This piece forms the lower front edge of a cabinet with two doors. It carries and stops the doors. Datum: centre line, finished front, base.

- Behind it, at 50 mm, are the bottom panel and the sides' edges, 930 mm wide overall. Posts stand on it at the ends, 22 mm up, with their fronts at 23 mm.
- Doors are 22 mm thick, flush with the front, with lower ends 19 mm up. Their axes are 468.5 mm out and 22.5 mm back.
- Hinge leaves are 12 × 3 mm, centred 11 mm back, with top faces 17.5 mm up. Their 3 × 10 mm screws are 42 to 102 mm from the axis.
- Catches are 10 mm wide and long, with 12 mm flanges. They sit 30.5 mm out and 11 mm back, tops 17 mm up.
- Stand screws enter 14 mm from below, 14 mm back, 115 and 345 mm out.
- The bottom panel has holes for four 8 × 35 mm dowels, 115 and 345 mm out and 11 mm up. 16 mm of each dowel goes into this piece.
- Each hinge sees 60 N down and 620 N sideways.
- A 0.6 mm veneer covers the front.
- 20 a year.

Short hinge screws under 620 N need dense solid wood, so this is rosewood, 930 × 49.4 × 22 mm. It is sawn, routed and drilled in a jig. Four 8 mm dowels and glue hold it to the panel behind.

A rebate 5 mm deep puts its floor at 17 mm, 2 mm below the doors. Its back wall stops them, but only on a land 120 mm long in the middle, 22 mm behind the front. Elsewhere the wall is at 23 mm, so a door can't bind near its hinge.

The hinge leaves are let in 2.5 mm, with an 18 mm round pocket at each axis for the ear. Each recess ends about 12 mm outside the nearest stand screw. The stand screws' pilots are 14.5 mm deep and leave 2.5 mm of wood under the rebate. The catch holes have a shallow step that seats the flange flush.

The model, in CadQuery:

```python
"""Bottom lipping. The origin is on the centre line, at the finished front and the top face; the base is at z = -22."""

import math

import cadquery as cq

HANDS = (-1, 1)
FIT = 0.2  # added to the width of the hinge leaves' recesses
PILOT = 0.7  # of a wood screw's diameter
VENEER = 0.6
CASE_W = 930
BOTTOM_T = 22
FRONT_Y = 50  # the bottom panel and the sides begin here
POST_D = 27
DOWEL_D = 8
DOWEL_IN_SOLID = 16
FIXING_X = (-345, -115, 115, 345)  # lipping dowels and stand screws
DOWEL_HOLE = DOWEL_IN_SOLID + 0.5
DOOR_T = 22
DOOR_STOP = 5
STOP_L, STOP_RAMP = 120, 10  # the shut doors touch the case only here, beside the catches
AXIS_OUT = 3.5
LEAF_W, LEAF_T, LEAF_L, LEAF_SCREWS = 12, 3, 105, (42, 57, 72, 87, 102)  # offset knife hinge
LEAF_LET_IN = 2.5
CASE_LEAF_SCREW_L = 10
EAR_ROOM = 18
CATCH_AT, CATCH_D, CATCH_L, FLANGE_D, FLANGE_T = 438, 10, 10, 12, 0.5  # bullet catch
AXIS_X = CASE_W / 2 + AXIS_OUT
POST_Y = FRONT_Y - POST_D
AXIS_Y = (DOOR_T + POST_Y) / 2  # midway between the shut door and the post
CRANK = AXIS_Y - DOOR_T / 2  # from the axis to the middle of the door's edge
CATCH_HOLE = CATCH_L + 0.3
LEAF_PROUD = LEAF_T - LEAF_LET_IN
CASE_LEAF_PILOT = CASE_LEAF_SCREW_L - LEAF_PROUD + 0.5
STAND_MARGIN = 15
RAIL_H = 38
STAND_SCREW_L = 40
STAND_SCREW_IN = 29
SINK_DEPTH = 12
STAND_SCREW_Y = STAND_SCREW_IN - STAND_MARGIN
STAND_PILOT = STAND_SCREW_L - RAIL_H + SINK_DEPTH + 0.5


def holes(plane, origin, points, d, depth):
    """Holes drilled from points on a face, along the plane's normal."""
    return cq.Workplane(plane, origin=origin).pushPoints(points).circle(d / 2).extrude(depth)


LEAF_PILOTS = [(hand * (AXIS_X - at), DOOR_T / 2) for hand in HANDS for at in LEAF_SCREWS]
CATCH_HOLES = [(hand * (AXIS_X - CATCH_AT), DOOR_T / 2) for hand in HANDS]
EARS = [(hand * AXIS_X, AXIS_Y) for hand in HANDS]
SHOULDER = [(CASE_W / 2, POST_Y), (STOP_L / 2 + STOP_RAMP, POST_Y), (STOP_L / 2, DOOR_T)]  # half of the doors' rebate


def leaf_blank(hand, w, depth):
    """A knife hinge's bar along x, and its neck out to the ear on the door's axis."""
    bar = (
        cq.Workplane("XY", origin=(0, 0, -DOOR_STOP))
        .center(hand * (AXIS_X - LEAF_L / 2), DOOR_T / 2)
        .slot2D(LEAF_L + w, w)
        .extrude(-depth)
    )
    neck = (
        cq.Workplane("XY", origin=(0, 0, -DOOR_STOP))
        .center(hand * (AXIS_X - CRANK / 2), (DOOR_T + CRANK) / 2)
        .slot2D(CRANK * math.sqrt(2) + w, w, 45 * hand)
        .extrude(-depth)
    )
    return bar.union(neck)


lipping = cq.Workplane("XY").box(
    CASE_W, FRONT_Y - VENEER, BOTTOM_T, centered=(True, False, False)
).translate((0, VENEER, -BOTTOM_T))

# The rebate stops the doors and takes their hinges and catches.
rebate = (
    cq.Workplane("XY")
    .polyline(
        [
            (CASE_W / 2, 0),
            *SHOULDER,
            *[(-x, y) for x, y in reversed(SHOULDER)],
            (-CASE_W / 2, 0),
        ]
    )
    .close()
    .extrude(-DOOR_STOP)
)
lipping = lipping.cut(rebate)
for hand in HANDS:
    lipping = lipping.cut(leaf_blank(hand, LEAF_W + FIT, LEAF_LET_IN))

lipping = (
    lipping
    .cut(holes("XY", (0, 0, 0), EARS, EAR_ROOM, -(DOOR_STOP + LEAF_LET_IN)))
    .cut(holes("XY", (0, 0, -DOOR_STOP), LEAF_PILOTS, 3 * PILOT, -CASE_LEAF_PILOT))
    .cut(holes("XY", (0, 0, -DOOR_STOP), CATCH_HOLES, CATCH_D, -CATCH_HOLE))
    .cut(holes("XY", (0, 0, -DOOR_STOP), CATCH_HOLES, FLANGE_D, -FLANGE_T))
    .cut(holes("XZ", (0, FRONT_Y, -BOTTOM_T / 2), [(x, 0) for x in FIXING_X], DOWEL_D, DOWEL_HOLE))
    .cut(holes("XY", (0, 0, -BOTTOM_T), [(x, STAND_SCREW_Y) for x in FIXING_X], 4 * PILOT, STAND_PILOT))
)

result = lipping
```
